The front half of a toy robot's pelvis closes on a rear half at y = 0 and joins waist and hips; x runs sideways, y forward, and z up from the hip axis. The rear half's four tubes, 5.5 mm inside, end 1.2 mm past the seam at (±39.4, 28.6) and 4.2 mm past it at (±13.2, −10.7). Each side takes half of a hip bearing, y ±17.4, z ±11.6, with a flange y ±18.2, z ±14 at x = 20 to 21.5; a rocker with a blind bore, open at y = 18, 9.7 mm deep and narrowing from 8.14 mm at its mouth to 7.95 mm at its floor, turns on this part about the y axis and presses with 150 N; the waist's 26 mm post turns ±20° on four 7 mm lugs, 31 mm across, at z = 34.3 to 36.1 and 45° to the seam, and its upright 4 mm square shaft, corner forward, ends at z = 29.9 with 0.33 N m; 100,000 a year.

Both hips and the waist meet in this half, so it has to be frame as well as skin. I mould it in ABS, 2 mm thick, pulled forward. The bearing windows, flange slots, waist hole and shaft socket all open at the seam, and no slide is needed.

The rocker turns on a hollow post, 8 mm across at its shoulder. The load acts about 5 mm from there: 150 × 5 / 42 mm³ = 18 MPa, which ABS carries. Crossed ribs behind the shoulder lead it into the wall.

A bridge 11 mm wide and 3.8 mm high holds two faces of the square shaft. Solid behind the socket, it would be 4.4 mm thick where it meets the 2 mm front wall, which would sink there in plain view. So the bridge is grooved from above and below, down to one flat web across its width and three upright ribs at x = 0 and ±2.4, each 0.7 mm thick at the seam and, with 0.5° of draft a side, 1.2 mm at the wall, 60% of the wall's thickness. These still hold the shaft near its corners: each of its four faces presses with 330 / (4 × 1.5) = 55 N on about 2 mm², or 28 MPa, which ABS carries. The upright ribs run on 2.5 mm below the bridge, and carry the shaft's end. The top wall reaches over the lugs and keeps the waist from lifting out. A rib in front stops the lugs at about 27°, beyond the working 20°, before a forced waist winds up its leads.

Four 5.2 mm bosses enter the rear half's tubes and take 2.6 mm thread-forming screws.

The part in CadQuery (millimetres):

```python
"""Pelvis front. Here z counts from the floor, and the hip axis lies at z = 183."""

import math
import cadquery as cq

X, Y, Z = cq.Vector(1, 0, 0), cq.Vector(0, 1, 0), cq.Vector(0, 0, 1)
WALL = 2.0  # shells
RIB = 1.1  # at its top
DRAFT, CORE_DRAFT = 1.5, 0.55  # degrees, on the skin and in cored holes
PLAY = 0.15  # beside what is trapped in a moulding, and across what runs in one
FAR = 130  # longer than any piece is deep
WAIST_Z = 222
HIP_Z = 183


def tan(degrees):
    return math.tan(math.radians(degrees))


def point(u, v, h):
    """The piece is pulled along y: outlines are (x, z), and heights are y."""
    return cq.Vector(u, h, v)


def rect(u0, u1, v0, v1, r=0.0):
    return [(u0, v0, r), (u1, v0, r), (u1, v1, r), (u0, v1, r)]


def mirrored(half):
    """An outline from its right half."""
    return half + [(-u, v, r) for u, v, r in half[::-1] if u]


def outline(corners, h, inset=0.0):
    """A closed outline at height h through corners (u, v, radius), moved inward by inset."""
    flat = [cq.Vector(u, v) for u, v, _ in corners]
    hand = math.copysign(1, sum(a.cross(b).z for a, b in zip(flat, flat[1:] + flat[:1])))
    arcs = []
    for k, (corner, (_, _, r)) in enumerate(zip(flat, corners)):
        before = (corner - flat[k - 1]).normalized()
        after = (flat[(k + 1) % len(flat)] - corner).normalized()
        turn = hand * math.atan2(before.cross(after).z, before.dot(after))
        inward = Z.cross(before + after).normalized() * hand
        corner = corner + inward * (inset / math.cos(turn / 2))
        r = r and max(r - math.copysign(1, turn) * inset, 0.25)
        leg = r * abs(math.tan(turn / 2))
        bulge = inward * math.copysign(r / math.cos(turn / 2) - r, turn)
        arcs.append([point(p.x, p.y, h) for p in (corner - before * leg, corner + bulge, corner + after * leg)])
    edges = []
    for arc, following, (_, _, r) in zip(arcs, arcs[1:] + arcs[:1], corners):
        if r:
            edges.append(cq.Edge.makeThreePointArc(*arc))
        edges.append(cq.Edge.makeLine(arc[2], following[0]))
    return cq.Wire.assembleEdges(edges)


def terrace(corners, levels):
    """A loft of one outline through levels (height, inset)."""
    return cq.Solid.makeLoft([outline(corners, h, inset) for h, inset in levels], True)


def pad(corners, h0, h1, draft=0.0, inset=0.0):
    """The outline drawn from h0 to h1. It narrows on the way by draft; a negative draft widens it."""
    if not draft:
        return cq.Solid.extrudeLinear(outline(corners, h0, inset), [], Y * (h1 - h0))
    return terrace(corners, [(h0, inset), (h1, inset + abs(h1 - h0) * tan(draft))])


def post(at, d, h0, h1, draft):
    """A round post or hole, d across at h0. It narrows toward h1 by draft; a negative draft widens it."""
    height = abs(h1 - h0)
    return cq.Solid.makeCone(d / 2, d / 2 - height * tan(draft), height, point(*at, h0), Y * (h1 - h0))


def even(rows, pitch):
    """Rows at even steps, on curves that pass through the given ones and never overshoot them."""
    steps = [math.hypot(b[0] - a[0], max(abs(v - u) for u, v in zip(a[1:], b[1:]))) for a, b in zip(rows, rows[1:])]
    rates = [[(v - u) / h for u, v in zip(a, b)] for a, b, h in zip(rows, rows[1:], steps)]
    slopes = [rates[0], *([2 * p * q / (p + q) if p * q > 0 else 0 for p, q in zip(a, b)] for a, b in zip(rates, rates[1:])), rates[-1]]
    out, count = [], max(round(sum(steps) / pitch), 5)
    for i in range(count + 1):
        s, k = i * sum(steps) / count, 0
        while k < len(steps) - 1 and s > steps[k]:
            s, k = s - steps[k], k + 1
        t, h = s / steps[k], steps[k]
        out.append([(1 + 2 * t) * (1 - t) ** 2 * a + t * (1 - t) ** 2 * h * p + t * t * (3 - 2 * t) * b + t * t * (t - 1) * h * q
                    for a, b, p, q in zip(rows[k], rows[k + 1], slopes[k], slopes[k + 1])])
    return out


def flank(rows, inset, start, end, crown, crease, belly, pitch, blunt=15):
    """One side of a sculpted link, lofted through rows (v, u0, u1, h0, h1, c0, c1) and moved inward by inset.

    At v the seam runs from u0 to u1; the side rises to h0 and h1 at two creases, which lie c0 and c1 in from the seam's ends.
    crown bulges the face between the creases, crease is their breadth and belly the share of the height at which the rims bend over.
    start and end (along, across, high) round the two ends off, up to an edge of blunt degrees.
    The body reaches a little below its seam, where the piece is cut off.
    """
    below = -2 - 0.2 * inset
    cages = [[cq.Vector(u0, below), cq.Vector(u0 + belly * h0 * tan(2 * DRAFT), belly * h0), cq.Vector(u0 + c0, h0),
              cq.Vector((u0 + c0 + u1 - c1) / 2, (h0 + h1) / 2 + 2 * crown),
              cq.Vector(u1 - c1, h1), cq.Vector(u1 - belly * h1 * tan(2 * DRAFT), belly * h1), cq.Vector(u1, below)]
             for _, u0, u1, h0, h1, c0, c1 in rows]
    levels = []
    for k, cage in enumerate(cages):
        a, b = max(k - 1, 0), min(k + 1, len(rows) - 1)
        normals = [X, *((q - p).normalized().cross(Z) for p, q in zip(cage, cage[1:])), X * -1]
        moved = []
        for i, p in enumerate(cage):
            inward = (normals[i] + normals[i + 1]).normalized() if 0 < i < 6 else normals[i + i // 6]
            slope = (cages[b][i] - cages[a][i]).dot(inward) / (rows[b][0] - rows[a][0])
            moved.append(p + inward * (inset * math.hypot(1, slope) / inward.dot(normals[i])))
        levels.append((rows[k][0], moved))
    for way, radii in ((1, start), (-1, end)):
        (v, cage), *rest = levels[::way]
        along, across, high = (max(r - inset, 0.6) for r in radii)
        middle, half, top = (cage[0].x + cage[6].x) / 2, (cage[6].x - cage[0].x) / 2, cage[3].y
        cap = [(v + way * (inset + along * (math.cos(math.radians(blunt)) - math.cos(a))),
                [cq.Vector(middle + (p.x - middle) * (1 - across * (1 - math.sin(a)) / half),
                           min(p.y, p.y * (1 - high * (1 - math.sin(a)) / top))) for p in cage])
               for a in (math.radians(blunt + (90 - blunt) * k / 5) for k in range(6))]
        levels = (cap + rest)[::way]
    stations = even([[v, *(n for p in cage for n in (p.x, p.y))] for v, cage in levels], pitch)
    reach = max(crease - 0.5 * inset, 0.6)
    sections = []
    for v, *numbers in stations:
        share = (v - rows[0][0]) / (rows[-1][0] - rows[0][0])
        lean = tan(1) * (1 - 2 * share)  # the draft of both ends
        a, b, c, d, e, f, g = (point(u, v + lean * h, h) for u, h in zip(numbers[::2], numbers[1::2]))
        c0, c1, e0, e1 = (p + (q - p).normalized() * min(reach, 0.6 * (q - p).Length)
                          for p, q in ((c, b), (c, d), (e, d), (e, f)))
        curves = [[a, b, c0], [c0, c, c1], [c1, d, e0], [e0, e, e1], [e1, f, g]]
        sections.append(cq.Wire.assembleEdges([*(cq.Edge.makeBezier(curve) for curve in curves), cq.Edge.makeLine(g, a)]))
    return cq.Solid.makeLoft(sections)


def centred(rows):
    """Rows for flank from rows (z, half width, front, crease) of a link that is the same left and right."""
    return [(z, -w, w, front, front, c, c) for z, w, front, c in rows]


def rib(a, b, top, thick=RIB):
    """A rib from a to b, thick at height top, that runs on into the shell."""
    a, b = cq.Vector(*a), cq.Vector(*b)
    aside = Z.cross((b - a).normalized()) * (thick / 2)
    corners = [(p.x, p.y, 0) for p in (a - aside, b - aside, b + aside, a + aside)]
    return pad(corners, top, top + 55, -0.6)


def nest(corners, depth, draft=1.0):
    """An opening or seat that has this outline at depth, and widens toward the seam."""
    return pad(corners, depth, -25, -draft)


SCREW_D, SCREW_PILOT = 2.6, 2.05  # thread-forming pan heads


def thread_boss(at, top):
    """A boss from height top into the shell, with its pilot hole."""
    pilot = post(at, SCREW_PILOT, top - 0.1, top + 10.5 * SCREW_PILOT, CORE_DRAFT)
    return post(at, 2 * SCREW_D, top, top + 55, -0.6).cut(pilot)


SHAFT = 4
PELVIS_TOP = WAIST_Z - 0.3
WING_ROWS = [(204.3, 47, 27.5, 9), (211, 47.5, 27.8, 9), (215, 45.5, 26.8, 8.5), (PELVIS_TOP, 41, 24.3, 7)]
CROTCH_ROWS = [(162, 24.8, 29, 1.6), (190, 25, 31, 1.7), (205, 25, 31.3, 2.2), (218, 25, 26, 3)]
PELVIS_BLEND = mirrored([(24, 190, 0), (24, 205.2, 9), (40, 205.2, 0), (40, 216.5, 0)])  # it rounds the corners between wings and crotch
PELVIS_SEAM = [(39.4, 211.6, 0), (-39.4, 211.6, 0), (13.2, 172.3, 3), (-13.2, 172.3, 3)]
POST_D = 26
POST_FLANGE = (31, 217.3, 219.1)
SOCKET_Z = (212.6, 216.4)  # the bridge that holds the waist's shaft
BEARING = mirrored([(0, -11.6, 0), (17.4, -10.5, 6), (17.4, 10.5, 6), (0, 11.6, 0)])  # the hip's bearing in the pelvis's wall
BEARING_X = (20, 21.5)  # its flange
BEARING_FLANGE = (18.2, 14)
ROCKER_Y = (6.7, 18)
ROCKER_POST = 8


def pelvis_skin(t):
    deep = 28
    blend = terrace(PELVIS_BLEND, [(-3, t), (deep - 5 - 0.5 * t, 1 + t), (deep - t, 3.5 + 0.6 * t)])
    return (
        cq.Workplane(obj=flank(centred(WING_ROWS), t, (3, 3, 3), (1.5, 1.5, 1.5), crown=3, crease=12, belly=0.3, pitch=3))
        .union(flank(centred(CROTCH_ROWS), t, (20, 2, 16), (3, 2.5, 3), crown=1.2, crease=4.5, belly=0.6, pitch=5))
        .union(blend.intersect(pad(rect(-35, 35, 180, 216), -4, deep + 1, 10)))
    )


hip = HIP_Z
flange = [nest(rect(hand * (BEARING_X[0] - 0.1), hand * (BEARING_X[1] + 0.1), hip - 14.2, hip + 14.2), BEARING_FLANGE[0] + 0.2, 0.6)
          for hand in (1, -1)]
kept = [rib((hand * 17.5, z), (hand * 30, z), 0.1).cut(*flange) for hand in (1, -1)
        for z in (hip - 12.8, hip + 12.8)]
socket = (
    cq.Workplane("XY", origin=(0, 0, SOCKET_Z[0] + 0.1))
    .rect(SHAFT + 0.1, SHAFT + 0.1)
    .extrude(SOCKET_Z[1] - SOCKET_Z[0] - 0.7)
    .faces(">Z")
    .workplane()
    .rect(SHAFT + 0.1, SHAFT + 0.1)
    .workplane(offset=1.2)
    .rect(SHAFT + 2.1, SHAFT + 2.1)
    .loft(ruled=True)
    .rotate((0, 0, 0), (0, 0, 1), 45)
)
# The bridge is a flat web and three uprights, 1.2 thick at the front wall, where a solid one would leave a sink
thin, middle = 0.35, sum(SOCKET_Z) / 2  # half their thickness at the seam, and the web's height
web = pad(rect(-5.5, 5.5, middle - thin, middle + thin), 0, 40, -0.5)
uprights = [pad(rect(x - thin, x + thin, SOCKET_Z[0] - 2.5, SOCKET_Z[1]), 0, 40, -0.5) for x in (-2.4, 0, 2.4)]
kept.append(web.fuse(*uprights).cut(socket.val()))  # the shaft stands on the uprights
kept.append(rib((0, SOCKET_Z[1] - 0.1), (0, WAIST_Z), POST_D / 2 + 0.3, 1.4))  # a forced waist stops with its lugs on it, at 27 degrees

# the rocker's pivot, and its gussets
top, core = ROCKER_Y[1] + PLAY, post((0, hip), ROCKER_POST - 2.6, 0, 40, CORE_DRAFT)
reaching = post((0, hip), ROCKER_POST, top, ROCKER_Y[0] + 1.9, 0.6).cut(core)
kept += [solid.cut(core) for solid in (post((0, hip), ROCKER_POST + 1.6, top, 40, -0.6),
                                       rib((0, hip - 11), (0, hip + 14), top + 0.5),
                                       rib((-16, hip), (16, hip), top + 0.5))]

bosses = [thread_boss((u, v), meet) for u, v, meet in PELVIS_SEAM]
room = pelvis_skin(WALL).val().cut(*bosses, *kept)
beyond = cq.Workplane("XZ").rect(1000, 1000).extrude(FAR)  # all that lies behind the seam

waist = cq.Workplane("XY", origin=(0, 0, POST_FLANGE[2] - 0.5)).circle(POST_D / 2 + 0.2).extrude(230 - POST_FLANGE[2] + 0.5)
window = cq.Workplane(obj=pad([(y, z + hip, r) for y, z, r in BEARING], 21, 30, 0, -0.1)).rotate((0, 0, 0), (0, 0, 1), 90)

half = (
    pelvis_skin(0)
    .cut(beyond)
    .cut(room)
    .cut(waist)
    .cut(window)
    .cut(window.rotate((0, 0, 0), (0, 0, 1), 180))
    .union(reaching)
)

# sunk at the crotch, and in front under the waist
panels = [pad(mirrored([(7.5, 155, 0), (6, 176, 2)]), 8, 40, -1),
          pad(mirrored([(16, 215.5, 3), (27, 224, 0)]), 18, 40, -1)]
sunk = pelvis_skin(0.7).val()
for panel in panels:
    half = half.cut(panel.cut(sunk))

result = half
```
